At the tip of a jib arm two steel side plates stand 54 mm apart, inside to inside, with a rope sheave between them. Below them hangs a 6.35 mm guide plate for the rope. What is missing is the piece that joins the side plates at their lower front corner and holds the guide plate.

Datum: midway between the side plates, z = 0 at their lower edges. The guide plate lies against z = 0 and is held by two M6 × 20 screws from below, at y = ±13 mm. It comes off whenever the rope's guide is changed, so the threads see repeated use. The rope runs 28 mm behind the screws, and nothing may come nearer to its centre than 20 mm.

If an operator drags the load aside, the guide takes about 300 N sideways, some 20 mm below this piece. Paint follows. 200 a year.

A short square bar does both jobs. It is S235, 12.7 × 12.7 mm, sawn to the 54 mm between the side plates and welded to them, with its lower face level with their edges so that the guide plate lies flat.

The bar's height sets the thread. The M6 screws reach 13.65 mm past the guide plate, so the full 12.7 mm is engaged, about twice the screw's diameter, which suits threads that are used again and again. Beside each screw 3.3 mm of steel remains; a 10 mm bar would leave only 2. The bar's back face is 21.6 mm from the rope's centre.

The load is small. 300 N × 20 mm tips the guide plate with 6 N m, and because the rope runs 28 mm behind the screws, 300 N × 28 mm also twists it with 8.4 N m. Over two screws 26 mm apart the twist is 323 N each; with their 150 N share of the push that makes about 360 N across each screw, where an M6 bears several kilonewtons. The threads go right through and are tapped after welding, so that heat and spatter do not spoil them. Plugs keep them clear of the paint that follows.

CAD program (FreeCAD, mm):

```python
"""Head tie."""

import FreeCAD as App
import Part
from FreeCAD import Vector

T5 = 4.76
BEAM = (63.5, 76.2, 4.76, 9.5)
HEAD_ROOM = BEAM[0] - 2 * T5
TIE = 12.7
TIE_SCREWS = 13
TAP = 6

tie = Part.makeBox(TIE, HEAD_ROOM, TIE, Vector(-TIE / 2, -HEAD_ROOM / 2, 0))
TIE_HOLES = [Part.makeCylinder(TAP / 2, TIE + 4, Vector(0, s * TIE_SCREWS, -2)) for s in (-1, 1)]

result = tie.cut(TIE_HOLES)
Part.show(result)
```
